Upper shell of a drone's body, between hull and canopy. Datum: midway between the arms, at the height of the hull's top rim; x forward, z up.
- Hull rim: x = -73 to 125, then a heat sink to -89; 119 wide at the arms, with a lip 1.3 high set in 1.05. Two 2.2 mm screws rise from it at (74, ±31).
- Frame plate: top at z = 4.5; M2.5 threads below it at (±28.6, ±50).
- Two hinge brackets, 43.2 wide, reach out through the shell's sides at the arms. Their tops are at z = 2.5, and a lip for the hook, 19.2 wide, rises to z = 4.7.
- Canopy and cowl stand at z = 17.5. Eight 2.2 mm screws go up into them at (-53, ±33.4), (-7, ±30), (50, ±28), (106, ±17).
- A parachute pack, 55 × 57, rises through at x = -52.5.
- Two latch plates, 38.4 wide, lie at z = 10 and reach in to y = ±47; hooks 19.2 wide work beneath them.
- Air passes at both sides, through bonded mesh.
- Lifting by the body: 30 N. IP44, -20 to +50 °C. 500 a year.

The canopy and cowl hang on this shell, so its own screws should hold it to the frame through little plastic. Four 7 mm posts stand on the frame plate with their screw seats only 5.2 mm above it.

The shell is PC-ABS, 1.8 mm thick, moulded in a two-plate mould parted at the hull's rim. There a 0.85 mm outer lip overlaps the hull's lip with 0.2 mm of play, so that splashes meet a step.

A long hatch passes the parachute with 1 mm at each side and leaves room for the electronics ahead of it. A rim 2.5 mm high and 1.2 mm thick surrounds it and keeps water on the deck from running in.

At each arm the top drops to 0.4 mm below the latch plate, with flanks sloped by 25°, and a notch 20.6 mm wide lets the hook through. Seven slots a side, 1.8 mm wide, pass air along the mould's pull.

The part in build123d (millimetres):

```python
"""Deck, drawn with the hull's rim at z = 107.5; x and y are the brief's."""

import math
from functools import cache
from build123d import *

HINGE_Z = 94.5
SIDES = (1, -1)
DRAFT = 1
CLEAR = {2: 2.4, 2.2: 2.6, 2.5: 2.9, 3: 3.4}
PILOT = {2.2: 1.76}
BOSS_D = 4.6
WALL, REBATE = 1.8, 1.3
SEAM_Z = 107.5
CREASE_Z = 117.3
DECK_Z = 125
SEAM = ((-90, 40.5, 11), (-56, 46.5, 60), (-23, 59.7, 8), (23, 59.7, 8), (58, 45, 120), (90, 33.2, 120), (121.5, 22.5, 13), (125, 0, 50))
DECK_WAIST_Z = 119.8
DECK_WAIST = ((-88.7, 39.4, 10), (-56, 43.4, 120), (-23, 45.8, 100), (23, 45.6, 50), (58, 40.3, 130), (90, 31.4, 130), (119.4, 21.5, 12.5), (122.8, 0, 45))
DECK_TOP = ((-87.4, 38.3, 9.5), (-56, 38.8, 600), (-23, 38.9, 1500), (23, 38.5, 200), (58, 35.8, 150), (90, 28.8, 150), (115.8, 20.3, 12), (119.2, 0, 40))
DECK_HATCH = ((-81.4, 29.5, 7), (-17, 29.5, 2), (-14, 25, 2), (45, 24, 20), (98, 13, 5))
COAMING_T = 1.2
COAMING_H = 2.5
DECK_VENTS = [(-52.5 + 3 * k, 41.2, 45.6 + 0.4 * k) for k in range(7)]
VENT_RECESS, VENT_DEPTH = ((-54.6, 40.6, 2), (-32.6, 40.6, 2), (-32.6, 48.9, 2.5), (-54.6, 45.9, 2)), 0.6
NOSE_SCREWS = [(74, s * 31) for s in SIDES]
CANOPY_SCREWS = [(x, s * y) for x, y in ((-53, 33.4), (-7, 30), (50, 28)) for s in SIDES]
COWL_SCREWS = [(106, s * 17) for s in SIDES]
SINK_HALF = 42.2
SINK_FINS = 16
SINK_PITCH = 4.2
SINK_FIN = 1.2
SINK_STEPS = ((-85, 38.6, 3), (-79, SINK_HALF, 2))
SHEET = 2
TIE_Z = 110
BRACKET_Y = 50
BRACKET_M25 = 28.6
STOP_Z = 15.5


def tan(degrees):
    return math.tan(math.radians(degrees))


def rounded(points, z=0):
    """A closed wire through corners (x, y, radius) at height z."""
    spots, arcs, ends = [Vector(x, y, z) for x, y, _ in points], [], []
    for k, (here, (_, _, r)) in enumerate(zip(spots, points)):
        back, on = (spots[k - 1] - here).normalized(), (spots[(k + 1) % len(spots)] - here).normalized()
        half = math.acos(back.dot(on)) / 2
        a, b = here + back * (r / math.tan(half)), here + on * (r / math.tan(half))
        ends.append((a, b))
        arcs.append([Edge.make_three_point_arc(a, here + (back + on).normalized() * (r / math.sin(half) - r), b)] if r else [])
    return Wire([e for k, arc in enumerate(arcs) for e in (*arc, Edge.make_line(ends[k][1], ends[(k + 1) % len(ends)][0]))])


def whole(half):
    """Half an outline and its mirror image across x, anticlockwise."""
    return [(x, -y, r) for x, y, r in half] + [c for c in half[::-1] if c[1]]


def plan(half, z, inset=0):
    """The outline at height z, with every edge moved in by inset."""
    corners, moved = whole(half), []
    spots = [Vector(x, y) for x, y, _ in corners]
    for k, here in enumerate(spots):
        a, b = (here - spots[k - 1]).normalized(), (spots[(k + 1) % len(spots)] - here).normalized()
        spot, r = here + Vector(-a.Y - b.Y, a.X + b.X) * (inset / (1 + a.dot(b))), corners[k][2]
        moved.append((spot.X, spot.Y, r and max(r - math.copysign(1, a.cross(b).Z) * inset, 0.4)))
    return rounded(moved, z)


def walls(half, z0, z1, inset=0, draft=0):
    """A prism on an outline; it narrows from z0 toward z1."""
    return Solid.make_loft([plan(half, z0, inset), plan(half, z1, inset + abs(z1 - z0) * tan(draft))], True)


def slab(xs, ys, zs, r=0, draft=0):
    """A block with upright corners rounded; it narrows from the first z toward the second."""
    (x0, x1), (y0, y1) = sorted(xs), sorted(ys)
    return walls(((x0, (y1 - y0) / 2, r), (x1, (y1 - y0) / 2, r)), *zs, draft=draft).translate((0, (y0 + y1) / 2, 0))


def rod(d, zs, at=(0, 0), draft=0):
    """A round boss or hole; it narrows from the first z toward the second."""
    height, base = abs(zs[1] - zs[0]), Plane((*at, zs[0]), (1, 0, 0), (0, 0, zs[1] - zs[0]))
    return Solid.make_cone(d / 2, d / 2 - height * tan(draft), height, base) if draft else Solid.make_cylinder(d / 2, height, base)


def pilot(screw, zs, at):
    """A cored hole for a thread-forming screw, from its mouth inward."""
    return rod(PILOT[screw], zs, at, 0.55)


def both(shapes, plane=Plane.XZ):
    return [*shapes, *(s.mirror(plane) for s in shapes)]


def cut(shapes):
    add(shapes, mode=Mode.SUBTRACT)


@cache
def deck_body(wall=0):
    rows = [plan(SEAM, SEAM_Z - bool(wall), wall), plan(SEAM, CREASE_Z - 0.85 * wall, 0.3 + wall),
            plan(DECK_WAIST, DECK_WAIST_Z - 0.85 * wall, 0.9 * wall), plan(DECK_TOP, DECK_Z - wall, 0.7 * wall)]
    return Solid.make_loft(rows[:2], True).fuse(Solid.make_loft(rows[1:]))


DECK_SCREWS = [(a * BRACKET_M25, b * BRACKET_Y) for a in SIDES for b in SIDES]
DECK_SEAT = 117.2


def deck_recesses():
    seats = [rod(5.3, (DECK_SEAT, DECK_Z), at, -2) for at in DECK_SCREWS]
    vents = Solid.extrude(Face(rounded(VENT_RECESS, CREASE_Z)), (0, 0, DECK_Z - CREASE_Z)).cut(deck_body().translate((0, 0, -VENT_DEPTH)))
    return seats + both([slab((-20.4, 20.4), (45.6, 70), (CREASE_Z - 0.2, DECK_Z), 2, -25), *vents.solids()])


def deck_hatch(wall=0):
    return walls(DECK_HATCH, DECK_Z - 2.5, DECK_Z + COAMING_H + 0.2 * (not wall), -wall - 0.1, DRAFT)


def deck_notches():
    """Ways for the hinge brackets and the latch levers."""
    return both([slab((-22.2, 22.2), (55, 66), (SEAM_Z - 2, HINGE_Z + STOP_Z + 0.4), draft=3), slab((-10.9, 10.9), (46.5, 66), (SEAM_Z - 2, DECK_Z), draft=3)])


def tail_baffles():
    """They keep the spray out where the deck overhangs the corners of the sink."""
    x, y, zs = SINK_STEPS[1][0] + 0.4, SINK_BANK - 1.2, (SEAM_Z, DECK_Z - 1)
    return both([slab(xs, ys, zs, draft=-0.6) & deck_body(0.5) for xs, ys in (((x, x + 1), (y, 50)), ((-95, x + 1), (y, y + 1)))])


SINK_BANK = ((SINK_FINS - 1) * SINK_PITCH + SINK_FIN) / 2

with BuildPart() as room:
    add(deck_body(WALL))
    cut(both([slab((-22.2, 22.2), (43.8, 70), (CREASE_Z - 2, DECK_Z), 2, -25)]))
    cut([rod(7, (TIE_Z + SHEET, DECK_Z), at, -DRAFT) for at in DECK_SCREWS])
    cut([rod(BOSS_D, (SEAM_Z, DECK_Z), at, -0.6) for at in NOSE_SCREWS])
with BuildPart() as deck:
    add(deck_body())
    cut(room.part)
    cut(walls(SEAM, SEAM_Z - 1, SEAM_Z + REBATE + 0.2, 0.85))
    add([rod(BOSS_D, (SEAM_Z, SEAM_Z + 2), at, -0.6) for at in NOSE_SCREWS] + tail_baffles())
    cut(deck_recesses())
    cut(deck_notches())
    add(walls(DECK_HATCH, DECK_Z - 0.5, DECK_Z + COAMING_H, -COAMING_T - 0.1, DRAFT))
    cut(deck_hatch())
    cut(both([slab((x - 0.9, x + 0.9), (y0, y1), (CREASE_Z - 3, DECK_Z + 1), 0.6) for x, y0, y1 in DECK_VENTS]))
    cut([rod(CLEAR[2.5], (TIE_Z, DECK_Z), at) for at in DECK_SCREWS])
    cut([rod(CLEAR[2.2], (DECK_Z - 2.5, DECK_Z + 1), at) for at in CANOPY_SCREWS + COWL_SCREWS])
    cut([pilot(2.2, (SEAM_Z, DECK_Z - 4), at) for at in NOSE_SCREWS])

result = deck.part
```
